This part turns a gear motor's rotation into a 60 mm stroke. The datum is the motor shaft's axis and its end face.

- Shaft: 6 mm, with a flat 2.5 mm from the axis over the last 6.9 mm. The part must come to a definite stop along it.
- Behind: a 9 mm clip on the shaft, 8.2 mm from the end face.
- Pin: a shoulder screw with M5 thread, 10 mm long, parallel to the shaft. It seats level with the shaft's end face, over a washer 12 mm across and 1.6 mm thick that should stay centred.
- In front: a link passes across the shaft's end, 1.8 mm away.
- Nothing may swing beyond 40 mm from the axis.
- Torque: 0.7 Nm lasting, 2.2 Nm at a stall, at 120 rpm. Neither joint may shake loose.
- 2,000 a year, dry rooms.

A 60 mm stroke puts the pin at 30 mm. The body is a round-ended bar, 15 mm wide and 8 mm thick, so it swings to 37.5 mm. I mill it from 6061-T6 flat bar, which is light, taps well and needs no coating indoors.

The torque goes through a broached D bore, not through screws alone. The bore begins with a round lead, 6.1 mm across and 0.6 mm deep. The lead's floor meets the end of the shaft's flat and stops the crank there, 0.7 mm clear of the clip. Two opposed M3 screws through the edges take up the play, one of them on the flat. Thread lock keeps both from shaking loose.

At the pin, a recess 12.2 mm across and 0.5 mm deep centres the washer and brings its seat level with the shaft's end. The hub has the same recess. The front face lies about 1.3 mm below the link. An M4 hole in the edge takes a set screw that locks the pin's thread. Wear of the flat under repeated stalls is to be tested.

The part in CadQuery (millimetres):

```python
"""Crank. The shaft's axis is the origin, and the pin lies at -X. The back lies on z = 0, and the shaft's end face at z = 7.5."""

import math

import cadquery as cq

CRANK_R, CRANK_W, CRANK_T, CRANK_RECESS_D, CRANK_RECESS = 30, 15, 8, 12.2, 0.5
HUB_LEAD_D, HUB_LEAD = 6.1, 0.6  # a round lead to the D bore; its floor stops on the end of the shaft's flat
BREAK = 0.3
SHAFT_D = 6
SHAFT_FLAT = 2.5
M3, M4, M5 = 3, 4, 5


def d_bore():
    """The section of the gear motor's shaft, with its flat toward +Y."""
    x = math.sqrt((SHAFT_D / 2) ** 2 - SHAFT_FLAT**2)
    return (
        cq.Workplane("XY")
        .moveTo(-x, SHAFT_FLAT)
        .threePointArc((0, -SHAFT_D / 2), (x, SHAFT_FLAT))
        .close()
    )


bore = d_bore().extrude(CRANK_T)
hub_lead = (
    cq.Workplane("XZ")
    .polyline(
        [
            (0, 0),
            (HUB_LEAD_D / 2 + BREAK, 0),
            (HUB_LEAD_D / 2, BREAK),
            (HUB_LEAD_D / 2, HUB_LEAD),
            (0, HUB_LEAD),
        ]
    )
    .close()
    .revolve(360, (0, 0), (0, 1))
)
hub_screws = cq.Workplane("XZ", origin=(0, 0, CRANK_T / 2)).circle(M3 / 2).extrude(CRANK_W, both=True)
set_screw = cq.Workplane("XZ", origin=(-CRANK_R, 0, CRANK_T / 2)).circle(M4 / 2).extrude(-CRANK_W)

crank = (
    cq.Workplane("XY")
    .center(-CRANK_R / 2, 0)
    .slot2D(CRANK_R + CRANK_W, CRANK_W)
    .extrude(CRANK_T)
    .faces("<Z or >Z")
    .edges()
    .chamfer(BREAK)
    .copyWorkplane(cq.Workplane("XY", origin=(0, 0, CRANK_T)))
    .pushPoints([(0, 0), (-CRANK_R, 0)])  # the recess at the pin locates the thrust washer
    .circle(CRANK_RECESS_D / 2)
    .cutBlind(-CRANK_RECESS)
    .cut(bore)  # the flat carries the torque; the hub screws take up its play
    .cut(hub_lead)
    .copyWorkplane(cq.Workplane("XY", origin=(0, 0, CRANK_T)))
    .pushPoints([(-CRANK_R, 0)])
    .hole(M5)  # tapped for the link screw
    .cut(hub_screws)  # tapped from both edges for the hub screws
    .cut(set_screw)  # tapped for the set screw
)

result = crank
```
